A belt drive needs a stand for its motor, 100 a year. Datum: x = 0 on the motor's axis, y = 0 at the motor's mounting face with the motor behind it (positive y), z = 0 on the floor.

The motor is a NEMA 17: 42.3 mm square, 0.38 kg, 48 long, four M3 threads on a 31 mm square, Ø22 pilot 2 mm high. Its axis lies at z = 75.8. The pulley sits in front; the belt pulls 56 N sideways, along x, at y = −9.5. The pulley should stay square to the belt within about a quarter of a degree.

Two M4 studs rise from the floor at x = ±15, y = −14. An end plate and a passing carriage limit you to x = ±23, and a wall with its nuts to y = −25. Now and then a little drink gets in. A technician must be able to unbolt it from above.

An angle is enough: one upright for the motor, one foot on the studs. I cut it from 2 mm stainless 304, bend it once and tumble it; it then needs no coating against stray drink.

It is 44 mm wide, just over the motor's width and 1 mm inside the room on each side. The foot runs 24 mm forward under the pulley, where the nuts can be reached from above once the belt is off. The upright has a 22.3 mm hole for the pilot, which centres the motor, and four Ø3.4 holes.

The belt's pull lies in the plane of the upright, its stiff direction: 56 × 75.8 = 4,240 N mm over 2 × 44² / 6 is 6.6 MPa. It also twists the upright by 56 × 9.5 = 532 N mm. Over the free 55 mm below the motor that turns it about 0.19° (532 × 55 / (77,000 × 117)), inside the quarter degree.

The model, in build123d:

```python
"""Motor bracket."""

from build123d import *

FORE = (0, -1, 0)
UP = (0, 0, 1)
DOWN = (0, 0, -1)
SIDES = (-1, 1)
CLEAR = {3: 3.4, 4: 4.5, 5: 5.5}  # clearance holes
SHEET = 1.5
BRACKET_T = 2
FOOT_H = 3
FLOOR = FOOT_H + SHEET
PLATE_Z = 87
BELT_T = 0.63
PULLEY_D = 12.22
PULLEY_Z = PLATE_Z - BELT_T - PULLEY_D / 2
MOTOR_HOLES = 31
MOTOR_PILOT = 22
MOTOR_SCREWS = [(a * MOTOR_HOLES / 2, b * MOTOR_HOLES / 2) for a in SIDES for b in SIDES]
BRACKET_W, BRACKET_FOOT, BRACKET_STUD = 44, 24, (15, -14)


def at(point, way):
    """The place at point whose z axis points that way."""
    return Plane(origin=point, z_dir=way).location


def middle(span):
    return (span[0] + span[1]) / 2


def length(span):
    return abs(span[1] - span[0])


def both(half):
    return -half, half


def block(xs, ys, zs, mode=Mode.ADD, r=0):
    """A box over three spans, its upright edges rounded by r."""
    with BuildSketch(Plane.XY.offset(min(zs))) as plan:
        with Locations((middle(xs), middle(ys))):
            RectangleRounded(length(xs), length(ys), r) if r else Rectangle(length(xs), length(ys))
    extrude(plan.sketch, amount=length(zs), mode=mode)


def bosses(points, way, d, height, mode=Mode.ADD):
    with Locations(*[at(p, way) for p in points]):
        Cylinder(d / 2, height, align=(Align.CENTER, Align.CENTER, Align.MIN), mode=mode)


def holes(points, way, d, depth):
    bosses(points, way, d, depth, Mode.SUBTRACT)


def flange(corner, out, way, width, height, t):
    """A square bend of inside radius t. The sheet runs out to corner, the middle of the sharp outer edge, and turns that way."""
    with BuildSketch(Plane(corner, out, Vector(out).cross(Vector(way)))) as section:
        with BuildLine():
            CenterArc((-2 * t, 2 * t), 2 * t, -90, 90)
            Polyline((0, 2 * t), (0, height), (-t, height), (-t, 2 * t))
            CenterArc((-2 * t, 2 * t), t, -90, 90)
            Line((-2 * t, t), (-2 * t, 0))
        make_face()
    extrude(section.sketch, amount=width / 2, both=True)


def bracket(top, t):
    """The angle that carries the motor: y = 0 is its rear face, z = 0 the floor."""
    block(both(BRACKET_W / 2), (-t, 0), (2 * t, PULLEY_Z - FLOOR + top))
    flange((0, 0, 0), DOWN, FORE, BRACKET_W, BRACKET_FOOT, t)
    holes([(s * BRACKET_STUD[0], BRACKET_STUD[1], 0) for s in SIDES], UP, CLEAR[4], t)


z = PULLEY_Z - FLOOR
with BuildPart() as angle:
    bracket(BRACKET_W / 2, BRACKET_T)
    fillet(angle.edges().filter_by(Axis.Y).group_by(Axis.Z)[-1], 4)
    holes([(0, 0, z)], FORE, MOTOR_PILOT + 0.3, BRACKET_T)  # NEMA 17 face
    holes([(a, 0, z + b) for a, b in MOTOR_SCREWS], FORE, CLEAR[3], BRACKET_T)

result = angle.part
```
